- Seals a small battery compartment in a robot's cover against dust and spray, and keeps the battery from rattling.
- The lid is 124 x 78 mm with 8 mm corners. M4 screws stand at ±39 and ±29 mm from its centre.
- Round each screw, a steel ring of 13 mm outside diameter and 1.4 mm height sets the gap between lid and cover.
- The compartment's mouth is 67 x 37 mm, centred, with a 20 mm round finger notch at the middle of each long side.
- The battery's top is level with the cover's face.
- It is opened every few years; 300 are needed a year.

The lid stops at a fixed gap of 1.4 mm, so the seal must be soft and a little thicker than that. A 2 mm foam sheet is squeezed by 30%, whoever tightens the screws.

I leave the middle uncut. The sheet then covers the compartment's mouth and presses on the battery, which stands level with the cover, so no separate pad is needed.

The outline follows the lid. Four 12.6 mm holes take the 13 mm rings with a light grip, so the rings stay in place while the lid is fitted. Between each hole and the nearest corner of the mouth at least 5 mm of foam remains, and 11 mm beyond the finger notches.

The shape is flat and the number small, so it is cut from sheet by laser without a die.

CAD program (build123d, mm):

```python
"""Battery lid gasket."""

import math
from collections import namedtuple
from build123d import *

DRAFT = 1.5
LEAD_IN = 1
EDGE_BREAK = 0.5
PITCH = {3: 0.5, 4: 0.7, 5: 0.8, 6: 1, 8: 1.25, 10: 1.5, 12: 1.75, 16: 2, 20: 2.5, 24: 3}
TAP_DRILL = {3: 2.5, 4: 3.3, 5: 4.2, 6: 5, 8: 6.8, 10: 8.5, 12: 10.2, 16: 14, 20: 17.5, 24: 21}
POINT = 0.3  # height of a drill's point, in diameters
SIDES = {"+X": (1, 0, 0), "-X": (-1, 0, 0), "+Y": (0, 1, 0), "-Y": (0, -1, 0), "+Z": (0, 0, 1), "-Z": (0, 0, -1)}


def polar(radius, angle, centre=(0, 0)):
    return (centre[0] + radius * math.cos(math.radians(angle)), centre[1] + radius * math.sin(math.radians(angle)))


def grid(us, vs):
    return [(u, v) for u in us for v in vs]


def outline(*corners):
    """A flat outline through corners (u, v) or (u, v, radius)."""
    if sum(a[0] * b[1] - b[0] * a[1] for a, b in zip(corners, corners[1:] + corners[:1])) < 0:
        corners = corners[::-1]
    with BuildSketch(mode=Mode.PRIVATE) as sketch:
        Polygon(*[c[:2] for c in corners], align=None)
        for u, v, radius in [c for c in corners if len(c) == 3]:
            fillet(sketch.vertices().sort_by_distance((u, v, 0))[0], radius)
    return sketch.face()


def belt(*circles):
    """The outline that runs anticlockwise round circles (u, v, radius); a negative radius is a hollow."""
    runs = []
    for (u0, v0, r0), (u1, v1, r1) in zip(circles, circles[1:] + circles[:1]):
        out = math.degrees(math.atan2(v1 - v0, u1 - u0) - math.acos((r0 - r1) / math.hypot(u1 - u0, v1 - v0)))
        runs.append((polar(r0, out, (u0, v0)), polar(r1, out, (u1, v1)), out))
    edges = []
    for k, (u, v, r) in enumerate(circles):
        sweep = (runs[k][2] - runs[k - 1][2]) % 360 - 360 * (r < 0)
        edges += [Edge.make_three_point_arc(runs[k - 1][1], polar(r, runs[k - 1][2] + sweep / 2, (u, v)), runs[k][0]), Edge.make_line(*runs[k][:2])]
    return Face(Wire(edges))


def disc(centre, radius):
    return Face(Wire.make_circle(radius, Plane((*centre, 0))))


def pad(face, z0, z1, edge=0, draft=DRAFT, bevel=0):
    """A plan outline drawn from z0 to z1 with draft, its far edge rounded or bevelled."""
    with BuildPart(mode=Mode.PRIVATE) as body:
        extrude(face, amount=abs(z1 - z0) - bevel, taper=draft)
        if edge:
            fillet(body.edges().group_by(Axis.Z)[-1], edge)
        if bevel:
            extrude(body.faces().sort_by(Axis.Z)[-1], amount=bevel, taper=45)
    return Pos(0, 0, z0) * (body.solid() if z1 > z0 else body.solid().mirror(Plane.XY))


def turned(profile):
    """A half section (radius, z), turned about z."""
    with BuildPart(mode=Mode.PRIVATE) as body:
        revolve(Plane.XZ * outline(*profile), axis=Axis.Z)
    return body.part


def mouths(cut):
    axis = "XYZ".index(cut.side[1])
    return [(*spot[:axis], cut.level, *spot[axis:]) for spot in cut.spots]


def seats(cut, lift=0.0):
    """A place at each mouth, lift above the face, with z pointing out."""
    return [Plane(at, z_dir=SIDES[cut.side]).location * Pos(0, 0, lift) for at in mouths(cut)]


def first_drill(cut):
    """Diameter and full depth of the drill that goes in first."""
    if cut.kind == "tap":
        return (cut.d - cut.inner if cut.inner else TAP_DRILL[cut.d]), cut.depth + 2 * (cut.inner or PITCH[cut.d])
    return (cut.d - (0.2 if cut.d <= 13 else 0.5), cut.depth + 1) if cut.kind == "ream" else (cut.d, cut.depth)


def cutter(cut):
    """The metal that one such cut takes, with its mouth at z = 0."""
    if isinstance(cut.d, tuple):
        with BuildPart(mode=Mode.PRIVATE) as tool:
            with BuildSketch():
                RectangleRounded(*(cut.d if cut.side[1] == "Z" else cut.d[::-1]), 10)
            extrude(amount=cut.depth)
        return tool.part
    r, deep = cut.d / 2, cut.depth
    if cut.kind == "slot":
        return pad(belt((0, -cut.inner / 2, r), (0, cut.inner / 2, r)), 0, -deep, draft=0)
    if cut.kind == "slit":
        return Box(cut.d, cut.d, deep, align=(Align.CENTER, Align.CENTER, Align.MAX), mode=Mode.PRIVATE)
    if cut.kind in ("face", "groove"):
        return turned([(0, 0), (r, 0), (r, deep), (0, deep)])
    if cut.kind == "bore":
        return turned([(0, 0), (r + LEAD_IN, 0), (r, -LEAD_IN), (r, -deep), (0, -deep)])
    if cut.kind == "lead":
        return turned([(0, 0), (r + deep * math.tan(math.radians(30)), 0), (r - 1, -deep - math.sqrt(3)), (0, -deep - math.sqrt(3))])
    if cut.kind == "rim":
        return turned([(r - deep - 1, 1), (r + 1, 1), (r + 1, -deep - 1)])
    if cut.kind == "mouth":
        return turned([(0, 1), (r + deep + 1, 1), (r - 1, -deep - 1), (0, -deep - 1)])
    if cut.kind == "peg":
        return turned([(r - LEAD_IN, 0), (r, -LEAD_IN), (r, -deep), (cut.inner / 2, -deep), (cut.inner / 2, 0)])
    drill, drill_depth = first_drill(cut)
    sink = (cut.inner if cut.kind == "drill" else cut.countersink) / 2
    mouth = [(sink, 1), (sink, 0), (r, r - sink)] if sink else [(r, 1)]
    step = [(r, -deep), (drill / 2, -deep)] if drill < cut.d else []
    return turned([(0, 1), *mouth, *step, (drill / 2, -drill_depth), (0, -drill_depth - POINT * drill)])


def machine(*cuts):
    """Takes these seats, bores and holes from the piece that is being built."""
    for kinds in (("face",), ("bore", "peg", "groove", "slot", "slit", "drill", "tap", "ream"), ("lead", "rim", "mouth")):
        tools = [place * tool for cut in cuts if cut.kind in kinds for tool in [cutter(cut)] for place in seats(cut)]
        if tools:
            add(tools, mode=Mode.SUBTRACT, clean=False)


def pierced(face, *holes):
    """A flat outline less holes: (diameter, spots), or other outlines."""
    with BuildSketch(mode=Mode.PRIVATE) as sketch:
        add(face)
        for hole in holes:
            add(hole if isinstance(hole, Face) else [disc(at, hole[0] / 2) for at in hole[1]], mode=Mode.SUBTRACT)
    return sketch.face()


def oblong(width, height, radius, centre=(0, 0)):
    return outline(*[(centre[0] + u * width / 2, centre[1] + v * height / 2, radius) for u, v in ((-1, -1), (1, -1), (1, 1), (-1, 1))])


Sheet = namedtuple("Sheet", "face thickness cuts flanges broken rims", defaults=((), (), False, ()))
BEND_RADIUS = 1.25  # in thicknesses
FOAM = 2
GASKET_HOLE = 12.6
BATTERY_LID = (124, 78)
BATTERY_LID_HOLES = grid((-39, 39), (-29, 29))


def battery_lid_gasket():
    """It also presses the battery onto its rest."""
    return Sheet(pierced(oblong(*BATTERY_LID, 8), (GASKET_HOLE, BATTERY_LID_HOLES)), FOAM)


sheet = battery_lid_gasket()

t, radius = sheet.thickness, BEND_RADIUS * sheet.thickness
with BuildPart() as piece:
    extrude(sheet.face, amount=t, dir=(0, 0, 1))
    if sheet.broken:
        chamfer(piece.edges().filter_by(Plane.XY), EDGE_BREAK)
    for side in sheet.rims:
        chamfer(piece.faces().sort_by(Axis.Z)[-1 if side == "+Z" else 0].outer_wire().edges(), EDGE_BREAK)
    for start, end, face in sheet.flanges:
        along = Vector(end) - Vector(start)
        edge = Plane((*start, 0), x_dir=along, z_dir=(0, 0, 1)).location
        revolve(edge * (Plane.XZ * outline((0, 0), (along.length, 0), (along.length, t), (0, t))), axis=Axis((*start, t + radius), along), revolution_arc=90)
        extrude(edge * Pos(0, t + radius, t + radius) * Rot(90, 0, 0) * face, amount=t)
    machine(*sheet.cuts)

result = piece.part
```
